The clear guard on top of our machine needs its two long roof rails. Each runs between two upright posts of 45 mm slotted profile whose facing sides are 1,000 mm apart, and ends flush with the posts' outer faces and tops.

At each end one M10 screw comes through the post, on the rail's centreline, and reaches 20.5 mm in. The rail has to hold the edge of the roof pane on its inner side and the top edge of a wall pane on its underside. Both panes are 4.8 mm polycarbonate in rubber gaskets for a 10 mm slot, go in 11 mm deep and must come out again. A small lamp bracket may be added later anywhere along the top.

The roof pane weighs 5.6 kg, and people will steady themselves on the rail: take 300 N in the middle. Two a machine, 24 a year.

The panes want a 10 mm slot on two sides and the lamp wants one on top, so I use the posts' own kind of section: 45 x 45 slotted profile in 6063-T6, bought anodised. Its slots are 13.5 deep and take the panes' 11 mm with their gaskets. No clips or beads are needed.

That leaves little to make: saw it square to 1,000 mm and tap both ends. The profile's 8.5 mm core hole is already the right size for M10, and the thread runs 26 mm deep for a screw that reaches 20.5.

For stiffness I count only the four hollow corners of the section, about 105,000 mm⁴. With 300 N in the middle the sag is 300 × 1,000³ / (48 × 69,000 × 105,000), 0.9 mm, so the panes stay in their slots.

The model, in CadQuery:

```python
"""Guard rail long."""

import cadquery as cq

PITCH = {3: 0.5, 4: 0.7, 5: 0.8, 6: 1, 8: 1.25, 10: 1.5, 12: 1.75, 16: 2, 20: 2.5}  # ISO 261, coarse
LENGTH = 1090
PROFILE, SLOT, LIP, SLOT_W, SLOT_FLOOR, CORE = 45, 10.2, 4.5, 20, 9, 8.5  # 45 series, slot 10
SPAN_X = LENGTH - 2 * PROFILE


def profile(length):
    half, web = PROFILE / 2, 2.5
    side = [(half + 1, SLOT / 2), (half - LIP, SLOT / 2), (half - LIP, SLOT_W / 2), (SLOT_W / 2 + web, SLOT_W / 2), (SLOT_FLOOR, SLOT_FLOOR - web)]
    slot = cq.Workplane("XY").polyline(side + [(x, -y) for x, y in side[::-1]]).close().extrude(length)
    body = (
        cq.Workplane("XY")
        .box(PROFILE, PROFILE, length, centered=(True, True, False))
        .edges("|Z")
        .fillet(3)
    )
    for angle in (0, 90, 180, 270):
        body = body.cut(slot.rotate((0, 0, 0), (0, 0, 1), angle))
    corners = cq.Workplane("XY").rarray(32.5, 32.5, 2, 2).rect(7.5, 7.5).extrude(length)
    core = cq.Workplane("XY").circle(CORE / 2).extrude(length)
    return body.cut(corners).cut(core)


def tapped_ends(body, length, m, reach):
    """Tapped blind holes for screws that go in by reach, with room for the tap's lead.

    A tapped hole is drawn at its thread's size.
    """
    depth = reach + 3.5 * PITCH[m]
    bottom = cq.Workplane("XY").circle(m / 2).extrude(depth)
    top = cq.Workplane("XY", origin=(0, 0, length)).circle(m / 2).extrude(-depth)
    return body.cut(bottom).cut(top)


length = SPAN_X

rail = profile(length)
rail = tapped_ends(rail, length, 10, 21)

result = rail
```
